Reinforces the joint between an upright stainless cable pipe and the thin plate that it stands on, at the back of a robot's base.
- The pipe is 42.4 mm outside and stands on a 3.04 mm stainless plate. Datum: its axis, x forward.
- The plate ends 30 mm behind the axis. Its M4 button heads, 7.6 mm across, sit at x = 38.5, y = ±33.5 and x = −24, y = ±52, and need a key from above.
- The robot's arm sweeps over the front corners, 3.7 mm above the plate.
- The conduit may pull the pipe's top sideways with 50 N, 162 mm up.
- All three pieces are welded together and stay in view; the hall is dusty and wiped down.
- Needed: 400 a year.

The pull at the top bends the joint with 50 x 0.162 = 8 N m, and a thin plate would flex round the pipe. A second layer makes the metal there three quarters thicker and spreads the moment over 52 x 72 mm.

It is laser-cut from 2.28 mm stainless 304, like the pieces it joins, so all three weld well and none needs paint. That thickness leaves 1.4 mm under the arm.

The 42.7 mm hole slips over the pipe with 0.3 mm of play and holds it in place for welding. The outline follows the free space: 26 mm behind the axis leaves 4 mm of plate for the fillet weld, and 36 mm to each side stays about 12 mm clear of the rear screw heads. The corners are rounded to 4 mm, so the weld can run round without a stop.

The part in FreeCAD (millimetres):

```python
"""Riser foot."""

import FreeCAD as App
import Part
from FreeCAD import Vector

SHEET = 2.28
RISER_D = 42.4
RISER_FOOT = (52, 72)


def pad(length, width, radius, height):
    """A plate centred on the origin, with its upright corners rounded."""
    plate = Part.makeBox(length, width, height, Vector(-length / 2, -width / 2, 0))
    corners = [
        e for e in plate.Edges
        if e.BoundBox.ZLength > height / 2
    ]
    return plate.makeFillet(radius, corners)


def holed(plate, height, *sets):
    """A plate less round holes, given as (diameter, places)."""
    for d, places in sets:
        for x, y in places:
            plate = plate.cut(Part.makeCylinder(d / 2, height + 2, Vector(x, y, -1)))
    return plate


result = holed(pad(*RISER_FOOT, 4, SHEET), SHEET, (RISER_D + 0.3, [(0, 0)]))
Part.show(result)
```
